Needed: the bar that closes the top of a sun lounger's backrest frame.

- The two side tubes are 6061, 20 mm wide across the lounger and 30 mm deep from front to back, with 2 mm walls. Their axes are 460 mm apart.
- The bar lies in their plane, with its front and rear faces flush with theirs, since a cushion rests on the front and a strap closes behind.
- The corners are within reach of hands, so no open tube ends.
- A person may lean on the middle of the bar with 400 N, square to the backrest.
- The frame is welded and stays outdoors.
- Yearly need: 2,000.

To be flush front and rear, the bar must be 30 mm deep like the side tubes. Their own 20 x 30 x 2 section in 6061-T6 does that without another extrusion.

Both ends are mitred at 45 degrees across the 20 mm width, so the tubes meet on matching faces and the corners close without caps. The length is 460 mm between the side tubes' axes and 480 mm along the top edge.

The 30 mm depth lies in the direction of the lean. At mid-length that gives 400 x 460 / 4 / 1,438 = 32 MPa, and less at the welds, so a 2 mm wall is enough.

The bar is sawn, TIG-welded in the backrest's jig and powder coated with it.

CAD program (CadQuery, mm):

```python
"""Top bar."""

import math
import cadquery as cq


def tan(degrees):
    return math.tan(math.radians(degrees))


POST_W = 40
TUBE_W, TUBE_H, WALL = 20, 30, 2
INNER_R, THIN_WALL = 0.5, 2
BACK_W = 480
LENGTH = BACK_W - TUBE_W
START, END = 45, -45  # mitre at each end


def rounded_bar(w, h, corner):
    return (
        cq.Workplane("XY", origin=(0, 0, -POST_W))
        .rect(w, h)
        .extrude(LENGTH + 2 * POST_W)
        .edges("|Z")
        .fillet(corner)
    )


corner = min(WALL, THIN_WALL) + INNER_R
outer = rounded_bar(TUBE_W, TUBE_H, corner)
inner = rounded_bar(TUBE_W - 2 * WALL, TUBE_H - 2 * WALL, max(corner - WALL, 0.1))
bar = outer.cut(inner)

# side view between the two mitres, wider than the tube
x = TUBE_W
mitred = (
    cq.Workplane("XZ")
    .polyline([
        (-x, -x * tan(START)),
        (x, x * tan(START)),
        (x, LENGTH + x * tan(END)),
        (-x, LENGTH - x * tan(END)),
    ])
    .close()
    .extrude(TUBE_H, both=True)
)

result = bar.intersect(mitred)
```
